Diagonal struts brace the side frames of an underwater vehicle, and each strut ends in one of these forks.

Put the origin at the pivot. The fork straddles a plastic tongue 10 mm thick and 24 mm wide, whose tip lies 11 mm beyond the pivot. On the other side, the tongue's base block begins 13 mm from the pivot. An M6 bolt is the pivot. Depending on the end, the strut stands 32 or 58 degrees off the tongue's axis, and the same fork must suit both.

The strut is an aluminium bar with an M10 x 1.5 end. The thread enters 23 mm, its tip ending 29 mm from the pivot, and is used to set the strut's length. A thin nut locks it against the fork's end face at 52 mm.

Load: 700 N, push or pull. Sea water, 320 a year.

Two angles and one part means the fork must clear the tongue at any angle. Even a sharp corner of the tongue would swing only 16.3 mm from the pivot, so the slot runs 18 mm deep. The end round the pivot has a 12 mm radius, which passes the base block with 1 mm to spare.

I mill it from acetal. It needs no coating in sea water and keeps the steel bolt away from the aluminium bar. The body is 24 mm square, and a 10.3 mm slot gives the tongue 0.3 mm of play and leaves two cheeks of 6.85 mm. At 700 N the bolt presses on them with 8.5 MPa, and the section beside the 6.2 mm hole carries 3 MPa.

The M10 thread is 25.5 mm deep, a little more than the bar needs, so the length can be adjusted. Its drill point stops about 3 mm short of the slot. At 320 a year, a straight outline and one slot keep the milling short.

The model, in OpenSCAD:

```openscad
// Strut fork.

$fn = 96;

STRUT_THREAD = 23;
TONGUE = [10, 24, 40];
FORK = 24;
FORK_LONG = 52;
FORK_SLOT = 18;
FORK_GAP = TONGUE[0] + 0.3;
POINT = tan(31);  // height of a 118 degree drill's point over its radius
eps = 0.5;

// A blind tapped hole from the origin down, ending in the drill's point.
module tapped(d, depth, pitch) {
    drill = d - pitch;
    drilled = depth + 2 * pitch;
    rotate_extrude()
        polygon([
            [0, eps],
            [d / 2, eps],
            [d / 2, -depth],
            [drill / 2, -depth],
            [drill / 2, -drilled],
            [0, -drilled - POINT * drill / 2]
        ]);
}

// The fork's side view: a round end below, small corners on top.
module outline(corner = 4) {
    hull() {
        circle(d = FORK);
        for (side = [-1, 1])
            translate([side * (FORK / 2 - corner), FORK_LONG - corner])
                circle(r = corner);
    }
}

difference() {
    rotate([90, 0, 90])
        linear_extrude(height = FORK, center = true)
            outline();

    cube([FORK_GAP, 2 * FORK, 2 * FORK_SLOT], center = true);

    rotate([0, 90, 0])
        cylinder(d = 6.2, h = FORK + 2 * eps, center = true);

    translate([0, 0, FORK_LONG])
        tapped(d = 10, depth = STRUT_THREAD + 2.5, pitch = 1.5);
}
```
